Two identical rings guide a magnetic piston in a hard anodised 25 mm bore, with their middles 10.6 mm apart along the axis. Each lies in a groove with a 23.3 mm floor, 2 mm wide, in a 24.7 mm piston, and has to pass over that diameter to get there; the piston's steel tip is 9.4 mm below the middle of the lower ring and runs 0.4 mm from a fixed pole, which it must never touch. They slide 17.5 mm per stroke on one greasing for life, from -10 to 60 °C, and at two per gripper the need is 6,000 a year.

Acetal slides well on anodised aluminium with little grease. The outside is 24.9 mm, for 0.1 mm of play in the bore. Two rings then let the tip move 0.05 + 0.1 x 9.4 / 10.6 = 0.14 mm sideways, well inside the 0.4 mm gap.

That play depends on the wall, because the 23.3 mm bore lies on the groove's floor. So the ring is turned, with outside and bore cut in one chucking to a true 0.8 mm wall.

It is then split with a 1 mm slot. The split lets it open over the 24.7 mm piston, and it leaves room to grow: 76 mm of circumference lengthens by about 0.3 mm from 20 to 60 °C. The width is 1.8 mm, which leaves 0.2 mm in the groove.

CAD program (FreeCAD, mm):

```python
"""Wear ring."""

import FreeCAD as App
import Part
from FreeCAD import Vector

BORE = 25
WEAR_PLAY = 0.1  # on the diameter; 0.03 to 0.15 with the coats, a bore within 0.01, grooves within 0.02 and walls within 0.015
WEAR_RING_D = BORE - WEAR_PLAY
WEAR_RING_T = 0.8
WEAR_RING_W = 1.8
WEAR_RING_SPLIT = 1
WEAR_GROOVE_D = WEAR_RING_D - 2 * WEAR_RING_T

ring = Part.makeCylinder(WEAR_RING_D / 2, WEAR_RING_W)
ring = ring.cut(Part.makeCylinder(WEAR_GROOVE_D / 2, WEAR_RING_W))
split = Part.makeBox(BORE / 2, WEAR_RING_SPLIT, WEAR_RING_W, Vector(BORE / 4, -WEAR_RING_SPLIT / 2, 0))
ring = ring.cut(split)

result = ring
Part.show(result)
```
